The front of a robot vacuum cleaner rides on a swivelling roller. This piece holds the roller and turns with it.

Datum: the floor under the swivel's axis; y forward, z up, in mm.

- Roller: barrel-shaped, 26 across and 20.4 wide over its collars, on a steel pin of 3 × 26. The pin lies across at y −6, z 13.
- Swivel: a steel stem, 4 across with a knurled seat and a 6.4 head. It is pushed up from below and turns in the body above.
- Body: a round well, 47.6 across at its mouth, with a flat roof at z 34.5. The roof takes the thrust; the stem's hole in it is 5.3 across at its lower edge.
- Load: about 7 N in use, and 28.4 N when the robot is set down nose first.
- It crosses edges 4 high, so it must stay above z 6.
- Hair and dust; it runs dry, and the owner pulls it out to clean it.
- 300,000 a year.

Because it turns dry against the well's roof, I mould it in acetal.

The outside is a dome 45 mm across, leaving at least 1 mm all round in the well. Its lowest point, at the front edge of the roller's opening, is 7.5 mm above the floor, and the curve slides over edges instead of catching them.

An inner pocket follows the roller closely, with about 0.4 mm beside each collar at pin height, so little hair gets in. Its walls are about 1.8 mm thick and hold the pin in 2.96 mm bores. At 28.4 N each seat carries 14.2/(3 × 1.8) = 2.6 MPa. Wider bores outside them let the pin in.

The stem is pressed into a boss 8 mm across, its head under the pocket's roof. The boss rises to the well's roof and is the thrust face: 28.4 N on the 28 mm² outside the stem's hole is 1 MPa on average. But the roller bears 6 mm behind the axis, 2 mm outside this ring, so the ring's rear edge carries most of it, and the stem leans in its hole with at least 28.4 × 2 = 57 N·mm. Even on a tenth of the ring, 28.4/2.8 = 10 MPa is far below acetal's yield of about 65 MPa. Only this small ring and the stem rub, all within 4 mm of the axis, so the caster swings round easily.

The part in build123d (millimetres):

```python
"""Caster cup."""

import math
from build123d import *

THIN = 1.8  # walls and roof of the pocket
DRAFT = 1
LEAN = 0.6  # draft of tall walls and posts
CORNER = 1
GRIP = 0.04
SHAFT_D = 4
CASTER_R = 22.5
CASTER_TRAIL = 6
BALL_R, BALL_W, CASTER_PIN = 13, 20, (3, 26)
CASTER_ROOF = 27.6
CASTER_WELL = 34.5
SIDES = -1, 1
CUT, KEEP = Mode.SUBTRACT, Mode.INTERSECT
ARC = "arc"  # marks the middle point of an arc in an outline


def level(z):
    return Plane.XY.offset(z)


def paired(*points):
    """Each point on the left and on the right."""
    return [(s * x, y) for x, y in points for s in SIDES]


def outline(points):
    """A flat face through the points; (x, y, ARC) is the middle of an arc, and (x, y, radius) a rounded corner."""
    edges, ring = [], [*points, points[0]]
    for k, (a, b) in enumerate(zip(ring, ring[1:])):
        if ARC in b:
            edges.append(Edge.make_three_point_arc(a[:2], b[:2], ring[k + 2][:2]))
        elif ARC not in a:
            edges.append(Edge.make_line(a[:2], b[:2]))
    face = Face(Wire(edges))
    for x, y, r in [point for point in points if ARC not in point and any(point[2:])]:
        face = face.fillet_2d(r, [face.vertices().sort_by_distance((x, y))[0]])
    return face if face.normal_at().Z > 0 else -face


def edges_at(shape, z):
    return [edge for edge in shape.edges() if all(abs((edge @ t).Z - z) < 0.001 for t in (0, 0.5, 1))]


def blended(solid, ease=None, foot=None):
    """ease: (z, radius) rounds the solid's edges at that height. foot: (z, radius) runs a fillet round it where it meets a floor or roof there."""
    if ease:
        solid = solid.fillet(ease[1], edges_at(solid, ease[0]))
    if foot:
        (z, r), middle = foot, solid.bounding_box().center()
        floor = Solid.make_cylinder(300, 80, Plane((middle.X, middle.Y, z), z_dir=(0, 0, z - middle.Z)))
        both = solid.fuse(floor).solid()
        solid = solid.fuse(both.fillet(r, [edge for edge in edges_at(both, z) if edge.length < 1000]).cut(floor))
    return solid


def pull(amount, draft=DRAFT, mode=Mode.ADD, sketch=None, **blends):
    """Extrudes the sketch along z; its sides lean in by the draft, or out if that is negative."""
    solids = []
    for prism in extrude(sketch, amount, dir=(0, 0, 1), mode=Mode.PRIVATE).solids():
        box = prism.bounding_box()
        base = Plane((0, 0, box.min.Z if amount > 0 else box.max.Z), z_dir=(0, 0, amount))
        solids.append(prism.draft([f for f in prism.faces() if abs(f.normal_at().Z) < 0.5], base, draft) if draft else prism)
    add([blended(solid, **blends) for solid in solids], mode=mode)


def pad(xs, ys, z0, z1, r=0, draft=DRAFT, mode=Mode.ADD, **blends):
    """A drafted block that has these sizes at z0."""
    with BuildSketch(level(z0)) as plan:
        with Locations((sum(xs) / 2, sum(ys) / 2)):
            Rectangle(abs(xs[1] - xs[0]), abs(ys[1] - ys[0]))
        if r:
            fillet(plan.vertices(), r)
    pull(z1 - z0, draft, mode, plan.sketch, **blends)


def pins(points, d, z0, z1, draft=0, mode=Mode.ADD, **blends):
    """Round bosses or holes that have this diameter at z0."""
    h, planes = abs(z1 - z0), [Plane((x, y, z0), x_dir=(0.6, 0.8, 0), z_dir=(0, 0, z1 - z0)) for x, y in points]
    add([blended(Solid.make_cone(d / 2, d / 2 - h * math.tan(math.radians(draft)), h, p) if draft else Solid.make_cylinder(d / 2, h, p), **blends) for p in planes], mode=mode)


def turned(points, arc=360, middle=90, mode=Mode.ADD):
    """Revolves an outline of (radius, z) about z, over an arc that is centred on the direction middle."""
    add(revolve(Plane.XZ.rotated((0, 0, middle - arc / 2)) * outline(points), Axis.Z, arc, mode=Mode.PRIVATE), mode=mode)


def rod(d, xs, y, z, mode=Mode.ADD):
    """A cylinder along x."""
    add(Solid.make_cylinder(d / 2, abs(xs[1] - xs[0]), Plane.YZ.offset(min(xs))).moved(Pos(0, y, z)), mode=mode)


def caster_pocket(grow):
    with BuildSketch() as plan:
        with Locations((0, -CASTER_TRAIL)):
            Circle(BALL_R + 1 + grow)
            Rectangle(BALL_W + 1 + 2 * grow, 40, mode=KEEP)
        fillet(plan.vertices(), 2 + grow)
    return plan.sketch


CASTER_DOME = [(0, 7), (12, 8.1, ARC), (CASTER_R - 1.5, 10.6), (CASTER_R - 0.3, 12), (CASTER_R, 24)]

r = CASTER_R
with BuildPart() as pocket:
    pull(CASTER_ROOF + THIN - 7, LEAN, sketch=caster_pocket(THIN + 0.2).moved(Pos(Z=7)))
    turned([(0, 6), (0, 8.75), (12, 9.85, ARC), (26, 14.75), (26, 6)])  # the dome, just under its inside
    fillet([edge for edge in pocket.edges(Select.NEW) if edge.center().Z > 8], CORNER - 0.1)
    turned([(0, 7.8), (12, 8.9, ARC), (r - 1.2, 11.8), (r - 1.2, 40), (0, 40)], mode=KEEP)
with BuildPart() as cup:
    turned([*CASTER_DOME, (r - 1.7, 24), (r - 2, 12.4, CORNER), (12, 9.9, ARC), (0, 8.8)])
    add(pocket.part)
    with Locations(*paired((BALL_W / 2 + 5.4, -CASTER_TRAIL))):  # windows beside the roller
        pad((-2.2, 2.2), (-4, 4), 13, 6, r=1, mode=CUT)
    pins([(0, 0)], 8, CASTER_WELL - 0.02, CASTER_ROOF, -DRAFT, foot=(CASTER_ROOF + THIN, CORNER))
    pull(CASTER_ROOF - 6, LEAN, CUT, caster_pocket(0.2).moved(Pos(Z=6)), ease=(CASTER_ROOF, CORNER))
    pins([(0, 0)], SHAFT_D - GRIP, CASTER_ROOF - 1, CASTER_WELL, 0, CUT)
    rod(CASTER_PIN[0] - GRIP, (-15, 15), -CASTER_TRAIL, BALL_R, CUT)
    for s in SIDES:
        rod(CASTER_PIN[0] + 0.6, (s * CASTER_PIN[1] / 2, s * 30), -CASTER_TRAIL, BALL_R, CUT)

result = cup.part
```
